The rear bearing of a servo motor, 47 mm outside, must stay seated when the shaft is pulled forward with 196 N, because the encoder's gap depends on it. Seen from the bearing's front face, the hub round it lies 0.2 further back and has three M3 threads on a 61 circle; the bearing's seal begins inside a diameter of 39.4, a circuit board with a 76 bore surrounds the place, and the rotor ends 8.5 ahead. The yearly need is 20,000.

A flat ring does this job, stamped from 3 mm S355 and zinc-plated.

The bore is 42 mm, so the ring covers the outer 2.5 mm of the bearing's face and stays clear of the seal. The outside is 71 mm. That leaves 3.3 mm of steel beyond each 3.4 mm screw hole, more than the sheet's thickness, and 2.5 mm of air to the circuit board.

The ring rests on the bearing and stands 0.2 mm off the hub. The screws therefore always clamp the bearing and bend the ring slightly, and for that reason they are tightened lightly, to 0.6 N m. The pull of 196 N is only 65 N a screw. With 3 mm of thickness and a 3 mm screw head, the stack ends 2.5 mm short of the rotor.

The part in build123d (millimetres):

```python
"""Bearing retainer."""

import math
from build123d import *

CLEARANCE = {2.5: 2.9, 3: 3.4, 4: 4.5, 5: 5.5}
RETAINER_D = 71
RETAINER_BORE = 42
RETAINER_T = 3
HUB_SCREW_CIRCLE = 61
RETAINER_ANGLE = 30


def polar(radius, degrees):
    return radius * math.cos(math.radians(degrees)), radius * math.sin(math.radians(degrees))


RETAINER_SCREWS = [polar(HUB_SCREW_CIRCLE / 2, RETAINER_ANGLE + 120 * i) for i in range(3)]

with BuildPart() as retainer:
    with BuildSketch():
        Circle(RETAINER_D / 2)
        Circle(RETAINER_BORE / 2, mode=Mode.SUBTRACT)
        with Locations(*RETAINER_SCREWS):
            Circle(CLEARANCE[3] / 2, mode=Mode.SUBTRACT)
    extrude(amount=RETAINER_T)

result = retainer.part
```
